Under the pianist figure's clothes something must give the front of the lower trunk its form. Trousers and jacket hang on it, and staff press on it when they dress the figure.

Datum: top of the bench seat, on the neck's axis, x forward. The clothes' outer surface reaches x 138 at the seat, 146 at z 140 and 155 at z 200. It is 168 to 174 to each side, with a section fuller than an ellipse. Leave 2 mm for the cloth.

A seat plate ends at z 6. The chest piece starts at z 240.3. The rear half meets you at x 0, and its 3.9 mm tapping screws come forward at y ±148, z 105 and 205. Two 20 mm thigh tubes leave forward at z 46, from x 50, y ±100, splayed 11° outward. They are in place before your piece goes on. Indoors, ten needed a year.

The surface curves both ways, and ten a year won't pay for a mould, so the shell is printed in PA12 powder, standing on its side. It isn't seen, so it needs no finish.

It follows the clothes' surface 2 mm inside, with a 3 mm wall, from z 6 to 240. The rear edge stops 0.15 short of the x 0 plane, so that the two halves meet at their screw posts and not along the whole printed edge.

Four 14 mm posts run from the x 0 plane itself forward into the front wall, at y ±148 and z 105 and 205. Each has a 3.1 mm pilot, 16 deep, in which the tapping screws cut their own thread.

For the thighs there are two openings, from y 90 to 175 and up to z 62, which clears the tubes by 6 mm above. They are open at the lower edge, so the shell goes on with the legs already fitted.

The model, in CadQuery:

```python
"""Belly shell."""

import math
import cadquery as cq

CLOTH, SHELL_WALL = 2, 3
CHEST = [(200, -119, 155, 172, 2.3), (260, -121, 152, 174, 2.3), (350, -109, 137, 174, 2.3), (430, -104, 127, 176, 2.4), (475, -97, 114, 173, 2.4),
         (505, -88, 96, 152, 2.3), (525, -74, 76, 100, 2.2), (540, -62, 60, 68, 2.1), (564, -57, 38, 54, 2)]
HIPS = [(2, -108, 138, 172, 2.4), (70, -108, 140, 170, 2.4), (140, -108, 146, 168, 2.3)]
SEAT_T = 6
HIP_AT = (50, 100)
HIP_RISE = 40
WAIST_SPLIT = 240
SHELL_FOOT = 6
SEAM = 0.3
SEAM_SCREWS, SEAM_Y = (105, 205, 280, 400), 148
SIDES = (-1, 1)  # the figure's right, then its left


def block(x0, x1, y0, y1, z0, z1):
    """A box between these faces."""
    corner = (min(x0, x1), min(y0, y1), min(z0, z1))
    return cq.Workplane("XY", origin=corner).box(abs(x1 - x0), abs(y1 - y0), abs(z1 - z0), centered=False)


def between(rows, knots, t):
    """The row at t, on curves that pass through the given rows and never overshoot them."""
    k = min(sum(knot <= t for knot in knots[1:]), len(rows) - 2)
    rate = lambda i, c: (rows[i + 1][c] - rows[i][c]) / (knots[i + 1] - knots[i])

    def slope(i, c):
        p, q = rate(max(i - 1, 0), c), rate(min(i, len(rows) - 2), c)
        return 2 * p * q / (p + q) if p * q > 0 else 0

    h = knots[k + 1] - knots[k]
    u = (t - knots[k]) / h
    return [(1 + 2 * u) * (1 - u) ** 2 * rows[k][c] + u * (1 - u) ** 2 * h * slope(k, c) + u * u * (3 - 2 * u) * rows[k + 1][c] + u * u * (u - 1) * h * slope(k + 1, c) for c in range(len(rows[0]))]


def skin(rows, wall=0, points=16):
    """A smooth solid through level sections (height, back, front, half width, fullness). wall: so far inside that surface."""
    normal = cq.Vector(0, 0, 1)
    grid = []
    for z, back, front, half, n in rows:
        middle = cq.Vector((back + front) / 2, 0, z)
        ring = []
        for turn in (math.pi + 2 * math.pi * i / points for i in range(points)):
            c, s = math.cos(turn), math.sin(turn)
            reach = (abs(c) ** n + abs(s) ** n) ** (1 / n)
            ring.append(middle + cq.Vector((front - back) / 2 * c / reach, half * s / reach, 0))
        grid.append((middle, ring))
    sections = []
    for k, (middle, ring) in enumerate(grid):
        before, after, moved = grid[max(k - 1, 0)][1], grid[min(k + 1, len(grid) - 1)][1], []
        for i, p in enumerate(ring):
            across, along = ring[(i + 1) % points] - ring[i - 1], after[i] - before[i]
            inward = across.cross(normal).normalized()
            inward = inward * math.copysign(1, inward.dot(middle - p))
            moved.append(p + inward * (wall * min(math.hypot(1, along.dot(inward) / along.dot(normal)), 3)))
        step, closed = points // 4, moved + moved[:2]
        ways = [(closed[i + 1] - moved[i - 1]) * 0.5 for i in range(0, points + 1, step)]
        sections.append(cq.Wire.assembleEdges([
            cq.Edge.makeSpline(closed[j * step:(j + 1) * step + 1], tangents=ways[j:j + 2], parameters=list(range(step + 1)), scale=False)
            for j in range(4)
        ]))
    return cq.Solid.makeLoft(sections)


STATIONS = [2, 25, 50, 75, 100, 125, 155, 190, 230, 270, 310, 350, 390, 425, 455, 478, 496, 509, 519, 528, 539, 551, 564]


def trunk(wall):
    rows = HIPS + CHEST
    heights = [r[0] for r in rows]
    return cq.Workplane(obj=skin([between(rows, heights, z) for z in STATIONS], wall, points=24))


z0 = SHELL_FOOT
z1 = WAIST_SPLIT

room = block(SEAM / 2, 300, -600, 600, z0, z1)
seam = [(side * SEAM_Y, z) for side in SIDES for z in SEAM_SCREWS if z0 < z < z1]

shell = trunk(CLOTH).intersect(room).cut(trunk(CLOTH + SHELL_WALL))

posts = cq.Workplane("YZ").pushPoints(seam).circle(7).extrude(150)
shell = shell.union(posts.intersect(trunk(CLOTH + 1)))
shell = shell.cut(cq.Workplane("YZ").pushPoints(seam).circle(3.1 / 2).extrude(16))

for side in SIDES:
    shell = shell.cut(block(HIP_AT[0], 200, side * (HIP_AT[1] - 10), side * 175, 0, SEAT_T + HIP_RISE + 16))

result = shell
```
